- Function: frame a touch display on a controller's sloping lid, hold the display, and hide the lid's opening.
- Datum: screen centre, on the lid's surface.
- Display glass: 121 x 76 mm, standing 3.8 mm above the lid; visible area 112.5 x 67.5 mm. A 2 mm foam frame on it is to be squeezed to 1.4 mm.
- The display's board hangs below the lid's surface, with 2.2 mm tapping screws at (±64, ±33).
- Lid: opening 138 x 81 mm, centred on the screen to about 0.5 mm; M3 screws from inside at (±50, −49.5) and (±50, 45).
- A 0.3 mm stick-on film covers the front round the screen.
- Room on the slope: 80 mm to each side, 64 mm below the centre and 58 mm above.
- Touched daily, with presses of 5 N. The display type may change.
- Quantity: 400 a year.

Since the display may change and only 400 are needed a year, I print the frame in PETG and avoid a mould.

It measures 148 x 110 x 7 mm, which covers all eight screws and stays inside the slope. From behind, a 122 x 77 mm pocket takes the glass with 0.5 mm a side. The pocket is 5.2 mm deep, which is 3.8 mm of glass and 1.4 mm of squeezed foam. The opening matches the visible area and widens to 116.2 x 71.8 mm at the floor of the film's recess, so fingers reach the screen's edge.

Four blind 1.9 mm holes take the display's screws. The lid's screws would soon strip printed plastic, so 4 mm holes hold heat-set M3 inserts. None of the holes breaks through the front.

A recess 0.4 mm deep protects the film's edge. The outer edge is rounded by 3.5 mm for the hand. It is printed on its back, so the layers run round the screen; the ledge over the glass then needs support, whose marks stay hidden.

CAD program (CadQuery, mm):

```python
"""Bezel. Its back lies on the lid's surface, z = 0, and its front faces +z; the screen's centre is at x = 0, y = 64.5."""

import cadquery as cq

BEZEL, BEZEL_Y, BEZEL_H, BEZEL_R, BEZEL_FIELD = (148, 110), 61.2, 7, 4, (134, 96, 0.4)
SCREEN_Y, SCREEN_MOUTH, SCREEN_VIEW = 64.5, (118, 74), (112.5, 67.5)
GLASS = (121, 76, 3.8)
FOAM = (2, 1.4)
DISPLAY_SCREWS = [(x, SCREEN_Y + y) for x in (-64, 64) for y in (-33, 33)]
BEZEL_SCREWS = [(x, y) for x in (-50, 50) for y in (15, 109.5)]


def rounded(w, h, r):
    return cq.Sketch().rect(w, h).vertices().fillet(r)


ledge = GLASS[2] + FOAM[1]
bezel = (
    cq.Workplane("XY", origin=(0, BEZEL_Y, 0))
    .rect(*BEZEL)
    .extrude(BEZEL_H)
    .edges("|Z")
    .fillet(BEZEL_R)
    .faces(">Z")
    .edges()
    .fillet(BEZEL_R - 0.5)
)
field = (
    cq.Workplane("XY", origin=(0, BEZEL_Y, BEZEL_H))
    .placeSketch(rounded(*BEZEL_FIELD[:2], 1.5))
    .extrude(-BEZEL_FIELD[2])
)
window = (
    cq.Workplane("XY", origin=(0, SCREEN_Y, 0))
    .placeSketch(
        rounded(*SCREEN_VIEW, 1).moved(cq.Location(cq.Vector(0, 0, ledge))),
        rounded(*SCREEN_VIEW, 1).moved(cq.Location(cq.Vector(0, 0, ledge + 0.6))),
        rounded(*SCREEN_MOUTH, 3.5).moved(cq.Location(cq.Vector(0, 0, BEZEL_H))),
    )
    .loft(ruled=True)
)
glass = cq.Workplane("XY", origin=(0, SCREEN_Y, 0)).rect(GLASS[0] + 1, GLASS[1] + 1).extrude(ledge)
display_holes = cq.Workplane("XY").pushPoints(DISPLAY_SCREWS).circle(1.9 / 2).extrude(5.6)
insert_holes = cq.Workplane("XY").pushPoints(BEZEL_SCREWS).circle(4 / 2).extrude(4.8)  # for M3 heat-set inserts

result = bezel.cut(field).cut(window).cut(glass).cut(display_holes).cut(insert_holes)
```
